Design the back and both ends of a closed connector box, 540 mm long, 160 wide and 125 high. It stands in a floor trough whose sides rise 72 mm above the box's underside. The trough's floor is also the box's bottom, and the box is welded to it all round. Measure x from the end that faces a cable chain, y from the box's middle and z from its underside. A 4 mm front panel with the sockets closes the box at y = 76 to 80, and a 4 mm frame for the lid fits inside the top. Four cables come from the chain at x = 0, in this order from −y: 14, 6, 21 and 18 mm thick. Their glands are M25, M16, M32 and M32, with hexagons of 29, 20, 36 and 36 mm. Five thin leads arrive at the other end over the trough's side, through M16 glands. The place is oily and dusty. 300 a year.

One strip of 4 mm S235, bent twice into a U, makes all three sides. Only two upright seams are left to weld, both at the front panel. The bends are 8 mm outside, and the legs stop at y = 76 against the panel's back.

The glands screw straight into the sheet: 4 mm holds over two and a half turns of their 1.5 mm pitch, and no nut has to be reached inside the box.

At the chain's end the order of the cables is kept, so none cross. M25, M32 and M32 sit 44 mm up at y = −50, −3 and 48, which leaves room for a spanner between the hexagons. The small M16 goes above them, at z = 84 and y = −32.

At the far end the five M16 threads are in a row at z = 96, 28 mm apart. There the glands clear the trough's 72 mm side and the lid frame.

The part in build123d (millimetres):

```python
"""Feed wall."""

from functools import cache
from typing import NamedTuple
from build123d import *

FEED_L = 540
FEED_W = 160
FEED_H = 125
FEED_T = 4
FEED_Z = 102
STOCK = 3  # left on faces and bores that are machined
EDGE_BREAK = 0.5
PITCH = {3: 0.5, 4: 0.7, 5: 0.8, 6: 1, 8: 1.25, 10: 1.5, 12: 1.75, 16: 2, 20: 2.5}
GLAND_PITCH = 1.5
CUT = Mode.SUBTRACT
STANDING = (Align.CENTER, Align.CENTER, Align.MIN)


def disc(d, z0, z1, on=Plane.XY, at=((0, 0),), mode=Mode.ADD):
    """Cylinders between two heights over a plane."""
    with Locations(*[on.location * Pos(x, y, min(z0, z1)) for x, y in at]):
        Cylinder(d / 2, abs(z1 - z0), align=STANDING, mode=mode)


def block(x0, x1, y0, y1, z0, z1, r=0, on=Plane.XY, mode=Mode.ADD, taper=0):
    """A box between its faces; r rounds its upright edges, up to a slot. With taper it narrows from z0 to z1."""
    w, h = abs(x1 - x0), abs(y1 - y0)
    with BuildSketch(on.offset(z0)) as plan:
        with Locations(((x0 + x1) / 2, (y0 + y1) / 2)):
            if not r:
                Rectangle(w, h)
            elif 2 * r < min(w, h):
                RectangleRounded(w, h, r)
            elif w == h:
                Circle(r)
            else:
                SlotOverall(max(w, h), min(w, h), rotation=0 if w > h else 90)
    extrude(plan.sketch, z1 - z0, dir=on.z_dir, taper=taper, mode=mode)


def outline(points, on=Plane.XY):
    """A sketch through corners (x, y), or (x, y, radius) where they are rounded."""
    with BuildSketch(on) as plan:
        with BuildLine():
            Polyline(*[p[:2] for p in points], close=True)
        make_face()
        for p in points:
            if len(p) > 2:
                fillet(plan.vertices().sort_by_distance((*p[:2], 0))[0], p[2])
    return plan.sketch


def prism(points, z0, z1, on=Plane.XY, mode=Mode.ADD, taper=0):
    extrude(outline(points, on.offset(z0)), z1 - z0, dir=on.z_dir, taper=taper, mode=mode)


def turned(profile, on=Plane.XY, mode=Mode.ADD):
    """A profile of (radius, height) revolved about the plane's normal."""
    revolve(outline(profile, Plane(on.origin, on.x_dir, -on.y_dir)), Axis(on.origin, on.z_dir), mode=mode)


def grid(xs, ys):
    return [(x, y) for x in xs for y in ys]


def facing(way, x=0, y=0, z=0):
    """The plane at a point that looks along an axis, such as "-Y". Its own x is X, or Y if it looks along X."""
    normal = [(way[1] == axis) * (1 if way[0] == "+" else -1) for axis in "XYZ"]
    return Plane((x, y, z), (0, 1, 0) if way[1] == "X" else (1, 0, 0), normal)


def shifted(plane, x=0, y=0):
    return Plane(plane.from_local_coords((x, y)), plane.x_dir, plane.z_dir)


class Holes(NamedTuple):
    """Holes that go into a face. The plane looks out of the metal."""
    face: Plane
    at: list
    d: float
    depth: float
    kind: str = "drill"  # or "tap", "ream"
    blind: bool = False
    sink: float = 0  # depth of a counterbore
    sink_d: float = 0
    pitch: float = 0
    cone: float = 0  # diameter of a countersink

    def seats(self, place=Location()):
        return [place * self.face.location * Pos(x, y, -self.sink) for x, y in self.at]

    def threads(self):
        return [{"male": False, "d": self.d, "pitch": self.pitch, "from": list(self.face.from_local_coords((x, y, 0))), "to": list(self.face.from_local_coords((x, y, -self.depth)))} for x, y in self.at]


def tapped(face, at, m, depth=0, through=0, pitch=0):
    return Holes(face, at, m, through or depth or 2 * m, "tap", not through, pitch=pitch or PITCH[m])


def gland_threads(face, at, m, through):
    return tapped(face, at, m, through=through, pitch=GLAND_PITCH)


class Pocket(NamedTuple):
    """A milled recess with round corners, from its mouth down. kind: "solid", "cored" (cast with STOCK), or "face" (a raised face, milled over)."""
    face: Plane
    w: float
    h: float
    r: float
    depth: float
    kind: str
    band: float  # how far the floor reaches in from the wall
    fit: bool = False  # H7, with a lead-in


class BackFace(NamedTuple):
    """The seat for screw heads behind a flange, which a disc cutter reaches from the side. The plane looks into the flange."""
    face: Plane
    inner: float
    outer: float
    width: float


class Rim(NamedTuple):
    """The edge of a face, which a chamfer mill breaks. The plane looks out of the metal."""
    face: Plane
    contour: list | float  # corners, or a diameter
    inside: bool = False  # the mouth of a bore
    gap: float = 0  # degrees that a round one leaves out to each side of +X


def break_edge(rim):
    face, size = rim.face, EDGE_BREAK
    if isinstance(rim.contour, list):
        with BuildPart() as burr:
            extrude(Face(outline(rim.contour).wire().offset_2d(size / 2)), size, dir=(0, 0, -1))
            prism(rim.contour, -size, size, mode=CUT, taper=45)
        add(face.location * burr.part, mode=CUT)
        return
    r, into = rim.contour / 2, size if rim.inside else -size
    start = Plane(face.location * Rot(0, 0, rim.gap) * Rot(90, 0, 0))
    revolve(outline([(r + into, 0), (r - into / 2, 0), (r - into / 2, -1.5 * size)], start), Axis(face.origin, face.z_dir), 360 - 2 * rim.gap, mode=CUT)


def machine(*features):
    """Takes holes, pockets and edge breaks out of the piece that is being built."""
    for f in features:
        if isinstance(f, Rim):
            break_edge(f)
            continue
        if isinstance(f, BackFace):
            turned([(f.inner / 2, 0), (f.outer / 2, 0), (f.outer / 2, -f.width), (f.inner / 2, -f.width)], f.face, CUT)
            continue
        if isinstance(f, Pocket):
            block(-f.w / 2, f.w / 2, -f.h / 2, f.h / 2, -f.depth, STOCK + 1 if f.kind == "cored" else 0, f.r, f.face, CUT)
            if f.fit:
                turned([(0, 0), (f.r + 0.6, 0), (f.r - 0.4, -1), (0, -1)], f.face, CUT)
            continue
        disc(f.d, -f.depth - (0 if f.blind else 0.5), 0, f.face, f.at, CUT)
        if f.sink:
            disc(f.sink_d, -f.sink, 0, f.face, f.at, CUT)
        for x, y in f.at if f.cone else ():
            turned([(0, 0), (f.cone / 2, 0), (0, -f.cone / 2)], shifted(f.face, x, y), CUT)
        if f.kind == "tap" and f.blind:
            disc(f.d - f.pitch, -f.depth - 3 * f.pitch, 0, f.face, f.at, CUT)


FEED_NEAR, FEED_FAR = Plane((0, 0, 0), (0, 0, 1), (-1, 0, 0)), facing("+X", FEED_L)
CHAIN_GLANDS = [gland_threads(FEED_NEAR, [at], m, FEED_T) for at, m in (((44, -50), 25), ((84, -32), 16), ((44, -3), 32), ((44, 48), 32))]
LEAD_GLANDS = gland_threads(FEED_FAR, grid([28 * k for k in range(-2, 3)], [FEED_Z - 6]), 16, FEED_T)
FEED_BACK = FEED_W / 2 - FEED_T
FEED_INSIDE = [(FEED_L - FEED_T, FEED_BACK), (FEED_L - FEED_T, -FEED_BACK, FEED_T), (FEED_T, -FEED_BACK, FEED_T), (FEED_T, FEED_BACK)]


@cache
def make_feed_wall():
    with BuildPart() as wall:
        prism([(0, FEED_BACK), (0, -FEED_W / 2, 2 * FEED_T), (FEED_L, -FEED_W / 2, 2 * FEED_T), (FEED_L, FEED_BACK), *FEED_INSIDE], 0, FEED_H)
        machine(*CHAIN_GLANDS, LEAD_GLANDS)
    return wall.part


result = make_feed_wall()
```
